Two tubular parts of a robot arm's forearm are joined by a spigot and ten radial screws. This part covers that joint and keeps dust and splashes out (IP54).

Heights are from the joint plane, positive toward the wrist.
- Seat: 95.4 mm diameter from −10 to +1.5 mm, the joint plane included. A shoulder of 97 mm diameter stands at each end.
- Openings to shut in: ten countersinks between −9.5 and −0.7 mm, and a dowel slot from −4.8 mm up to the joint.
- The screw heads lie just below the seat's surface.
- The two parts don't move against each other.
- A mechanic must get it off and on again by hand to reach the screws, with the arm assembled.
- Oil mist and occasional wiping with cleaner.
- 3,000 a year.

It has to seal on both sides of a row of holes and still come off by hand, so it is an endless elastic band that holds by its own stretch. NBR stands oil, and a closed mould gives the sealing edges directly.

The bore is 93.6 mm, stretched 1.9 % onto the 95.4 mm seat. The band is moulded 11.6 mm wide for the 11.5 mm seat, from −10 to +1.6 mm.

Only narrow strips of seat are free of openings, so the bore carries a bead at each edge, 0.5 mm wide and 0.3 mm high. Fitted, one lands between −10 and −9.5 mm, behind the countersinks; the other between +1.0 and +1.5 mm, beyond the joint. Screws, slot and joint all lie between them. The beads touch first and take the pressure.

That holds only while the band lies against the shoulder at −10 mm, and stretching narrows it by 1 %. A band moulded 11 mm wide would shrink to about 10.9 mm and could creep 0.6 mm toward the wrist. Its rear bead would then lie from −9.4 to −8.9 mm, uncover the ends of the countersinks and no longer seal. Moulded 11.6 mm wide, the band narrows to about 11.5 mm, fills the seat from shoulder to shoulder and can't creep.

The wall is 2.25 mm at the beads. Fitted, the band stands about 1.4 mm proud of the shoulders, which gives fingers something to roll. One outer edge has a 0.3 mm chamfer.

CAD program (CadQuery, mm):

```python
"""Forearm band. It bears on two beads, one beyond the joint and one behind the countersinks, which shut in the seam, the dowel's slot and the screws.
Drawn as moulded, into its seat; stretched onto it, it stands prouder and narrows to the seat's width"""

import cadquery as cq

SEAM_R = 48.5  # outside
SEAM_SEAT = 10  # length under the band
SEAM_GAP = 1.5  # the seat runs on so far beyond the joint, up to a shoulder
BAND_SPARE = 0.1  # the band is moulded so much wider than its seat, because stretching narrows it
BAND_SINK, BAND_THICK, BAND_GRIP = 0.8, 1.35, 0.9  # the grip is a stretch of 1.9 %
BAND_BEAD = (0.3, 0.5)  # inside each edge of a band: height, width
BAND_CHAMFER = 0.3

bore = SEAM_R - BAND_SINK - BAND_GRIP
r = SEAM_R - BAND_SINK + BAND_THICK
low, top = -SEAM_SEAT, SEAM_GAP + BAND_SPARE
high, wide = BAND_BEAD

band = (
    cq.Workplane("XZ")
    .polyline(
        [
            (bore, low),
            (r, low),
            (r, top - BAND_CHAMFER),
            (r - BAND_CHAMFER, top),
            (bore, top),
            (bore, top - wide),
            (bore + high, top - wide - high),
            (bore + high, low + wide + high),
            (bore, low + wide),
        ]
    )
    .close()
    .revolve(360, (0, 0), (0, 1))
)

result = band
```
